- Rear cover of a kiosk robot's head, fitted over wiring and a camera mast. White, wiped daily. 200 a year.
- Datum: middle of the head's lower front edge; x across, y up, z forward. The head leans back 10 degrees.
- Visor: fills z 0 to −3; 288 wide, 103 high, flanks R230, shoulders R60, crown R900. The cover continues its outline.
- Desk: the top of its back is at y −25, z −36; from there the back runs down and forward, 35 degrees off y.
- Mast: two posts on that back, to x ±55, from 2 to 80 mm below its top edge, reaching 28 mm out from it.
- Camera collar: 76 diameter, through the crown; vertical axis through y 113, z −44. It is already in place.
- M4 nuts on the mast: x ±44, y 48, seat at z −89.
- Face part: M3 threads at x ±114, y 16, ends at z −18, screwed from behind. It goes on last, from the front: its wall, z −3 to −6, lies inside the cover's rim with 0.2 mm of play, and its tongue, 90 wide at the collar, fills the crown ahead of the collar.
- It carries no load from the camera.

The collar is in place before the cover, so the cover must slide on from behind. Its crown therefore has a notch about 90 mm wide, open to the front, with 0.4 mm of room round the collar.

I mould it in ABS with 3 mm walls. A tool is dear for 200 a year, but this double-curved skin is in full view and takes daily wiping. The flanks close in by 9 degrees a side towards the back, and crown and foot by 1.5 degrees, so the form leaves the mould freely.

Its back lies at z −92, which puts the inside of the wall on the mast's seats at z −89. Two 4.5 mm holes take the M4 screws there. For the face, two drafted wells, 7 mm wide at the screw, run forward from the back, and hide the M3 heads deep inside.

A lobe runs 95 mm down the back of the desk and stands 33 mm off it. Inside its wall that leaves 30 mm for the 28 mm posts. The rim stays 0.5 mm off the desk.

CAD program (CadQuery, mm):

```python
"""Head shell. A hood that slides on from behind, round the camera collar and onto the back of the desk."""

import math
import cadquery as cq

FASCIA_D = 47.5
FOOT_Y, FOOT_Z = -365, 315  # lower front edge of the fascia, whose upper part is the desk; from the cabinet's middle and the floor
PANEL_LEAN, PANEL_L = 15, 839
DESK_LEAN, DESK_L = 45, 440
RIM_NOSE = 4
HEAD_LEAN, HEAD_W, HEAD_H, HEAD_D, HEAD_WALL = 10, 288, 103, 92, 3
HEAD_TAPER, HEAD_DRAFT = 9, 1.5  # its flanks, and its crown and foot, close in toward the back
HEAD_HEEL, HEAD_CREASE, HEAD_GAP = 6, 20, 0.5  # radii at its back, and its gap to the desk
HEAD_SIDE_R, HEAD_WAIST, HEAD_SHOULDER_R, HEAD_CROWN_R = 230, -8, 60, 900
LOBE_L, LOBE_T, LOBE_R = 95, 33, 30  # it runs on down the back of the desk
VISOR_T = 3
TONGUE_X = 45
FRONT_SCREW_X, FRONT_SCREW_Y, FRONT_BOSS_H = 114, 16, 12
HOOD_SCREW_X = 44
HOOD_SCREW_Y = 48
PAN_Y, PAN_Z = 229, 1537  # top of the camera collar, from the cabinet's middle and the floor
NECK_FOOT_D = 76
SHELF_Z = -25
CLEAR = {2: 2.4, 3: 3.4, 4: 4.5, 5: 5.5, 6: 6.6, 10: 11}  # clearance holes, by screw size
DRAFT, SEAM = 1, 0.2
WELL_D = 7
WELL_WALL = 1.8


def cos(angle):
    return math.cos(math.radians(angle))


def tan(angle):
    return math.tan(math.radians(angle))


def at(frame, x=0, y=0, z=0):
    return (frame * cq.Location((x, y, z))).toTuple()[0]


BOTH = (-1, 1)
PANEL = cq.Location((0, FOOT_Y, FOOT_Z), (1, 0, 0), 90 - PANEL_LEAN)
KNEE_ANGLE = DESK_LEAN - PANEL_LEAN
KNEE = cq.Location((0, PANEL_L, 0), (1, 0, 0), -KNEE_ANGLE)
DESK = PANEL * KNEE
HEAD = cq.Location(at(DESK, 0, DESK_L, -RIM_NOSE), (1, 0, 0), 90 - HEAD_LEAN)
PAN = cq.Location((0, PAN_Y, PAN_Z))
DESK_IN_HEAD = HEAD.inverse * DESK if not callable(HEAD.inverse) else HEAD.inverse() * DESK
PAN_IN_HEAD = HEAD.inverse * PAN if not callable(HEAD.inverse) else HEAD.inverse() * PAN
HEAD_FRONT = -VISOR_T - HEAD_WALL  # inside of the head's front wall
FRONT_SEATS = [(s * FRONT_SCREW_X, FRONT_SCREW_Y, HEAD_FRONT - FRONT_BOSS_H) for s in BOTH]
HOOD_SCREWS = [(s * HOOD_SCREW_X, HOOD_SCREW_Y) for s in BOTH]


def boss(d, long):
    """From its free end at z = 0 downward, with draft."""
    return cq.Workplane(obj=cq.Solid.makeCone(d / 2 + long * tan(DRAFT), d / 2, long, pnt=cq.Vector(0, 0, -long)))


def well_wall(long):
    return boss(WELL_D + 2 * WELL_WALL, long)


def well_room(long):
    return boss(WELL_D, long).translate((0, 0, -WELL_WALL))


def head_outline(inset, foot, z, corner):
    """The head's section at z: two flanks and a crown, joined by round shoulders, from the height foot up."""
    half, top = HEAD_W / 2 + (z + VISOR_T) * tan(HEAD_TAPER), HEAD_H + (z + VISOR_T) * tan(HEAD_DRAFT)

    # centres of the right flank, the crown and the right shoulder
    side = cq.Vector(half - HEAD_SIDE_R, HEAD_WAIST)
    crown = cq.Vector(0, top - HEAD_CROWN_R)
    to_side, to_crown = HEAD_SIDE_R - HEAD_SHOULDER_R, HEAD_CROWN_R - HEAD_SHOULDER_R
    line = side - crown
    turn = math.atan2(line.y, line.x) - math.acos(
        (to_crown**2 + line.Length**2 - to_side**2) / (2 * to_crown * line.Length)
    )
    shoulder = crown + cq.Vector(to_crown * math.cos(turn), to_crown * math.sin(turn))

    # ends of the shoulder's arc
    low = shoulder + (shoulder - side).normalized() * (HEAD_SHOULDER_R - inset)
    high = shoulder + (shoulder - crown).normalized() * (HEAD_SHOULDER_R - inset)
    x = half - inset
    return (
        cq.Workplane("XY", origin=(0, 0, z))
        .moveTo(x, foot + corner)
        .lineTo(x, HEAD_WAIST)
        .tangentArcPoint((low.x, low.y), relative=False)
        .tangentArcPoint((high.x, high.y), relative=False)
        .tangentArcPoint((-high.x, high.y), relative=False)
        .tangentArcPoint((-low.x, low.y), relative=False)
        .tangentArcPoint((-x, HEAD_WAIST), relative=False)
        .lineTo(-x, foot + corner)
        .tangentArcPoint((corner - x, foot), relative=False)
        .lineTo(x - corner, foot)
        .tangentArcPoint((x, foot + corner), relative=False)
        .close()
        .val()
    )


def on_desk(up, depth):
    """A point of the desk's section, in the head's y and z."""
    return tuple(at(DESK_IN_HEAD, 0, up, -depth))[1:]


def head_form(inset):
    """The head's solid form, run on through the desk; with an inset, the room inside it."""
    foot_y, foot_z = on_desk(DESK_L - LOBE_L, FASCIA_D)
    backs = (
        cq.Workplane("XY").workplane(offset=inset - HEAD_D),
        cq.Workplane(cq.Plane(DESK_IN_HEAD)).workplane(offset=inset - FASCIA_D - LOBE_T),
    )
    sections = [
        head_outline(inset, foot_y + inset + (foot_z - z) * tan(HEAD_DRAFT), z, LOBE_R - inset)
        for z in (LOBE_T, -HEAD_D - 10)
    ]
    form = cq.Workplane(obj=cq.Solid.makeLoft(sections, True))
    for back in backs:
        form = form.cut(back.rect(6 * HEAD_W, 6 * HEAD_W).extrude(-HEAD_W))
    form = form.edges("|X").edges("<Z").fillet(HEAD_CREASE - inset)
    rear = form.faces().filter(lambda f: f.normalAt().z < -0.5)
    edges = [e for f in rear.vals() for e in f.Edges()]
    rim = [e for e in edges if sum(e.isSame(other) for other in edges) == 1]
    return form.newObject(rim).fillet(HEAD_HEEL - inset)


def ahead_of_shell():
    """All that lies before the head shell's rim: the visor's side, and the desk."""
    reach, lean, back = HEAD_W, DESK_LEAN - HEAD_LEAN, FASCIA_D + HEAD_GAP
    return (
        cq.Workplane("YZ")
        .polyline([
            (reach, -VISOR_T),
            (HEAD_GAP / cos(lean) - VISOR_T * tan(lean), -VISOR_T),
            on_desk(DESK_L + HEAD_GAP, back),
            on_desk(DESK_L - reach, back),
            (reach, reach),
        ])
        .close()
        .extrude(reach, both=True)
    )


def crown_notch(gap):
    """The notch in the crown, up to and round the camera collar."""
    long = NECK_FOOT_D / 2 + 10
    plane = cq.Plane(PAN_IN_HEAD)
    front, back = TONGUE_X + gap + long * tan(HEAD_DRAFT), TONGUE_X + gap
    y = gap - SEAM
    collar = cq.Workplane(plane).circle(NECK_FOOT_D / 2 + 2 * SEAM).extrude(SHELF_Z - 5)
    return (
        cq.Workplane(plane)
        .polyline([(-front, y - long), (front, y - long), (back, y), (-back, y)])
        .close()
        .extrude(SHELF_Z - 5)
        .union(collar)
    )


long = HEAD_D + HEAD_FRONT - FRONT_BOSS_H
shell = head_form(0).cut(head_form(HEAD_WALL)).cut(ahead_of_shell()).cut(crown_notch(SEAM))
for seat in FRONT_SEATS:
    shell = (
        shell.union(well_wall(long - 1).translate(seat))
        .cut(well_room(long).translate(seat))
        .cut(cq.Workplane("XY", origin=seat).circle(CLEAR[3] / 2).extrude(-WELL_WALL))
    )
shell = shell.cut(
    cq.Workplane("XY", origin=(0, 0, -HEAD_D)).pushPoints(HOOD_SCREWS).circle(CLEAR[4] / 2).extrude(HEAD_WALL)
)

result = shell
```
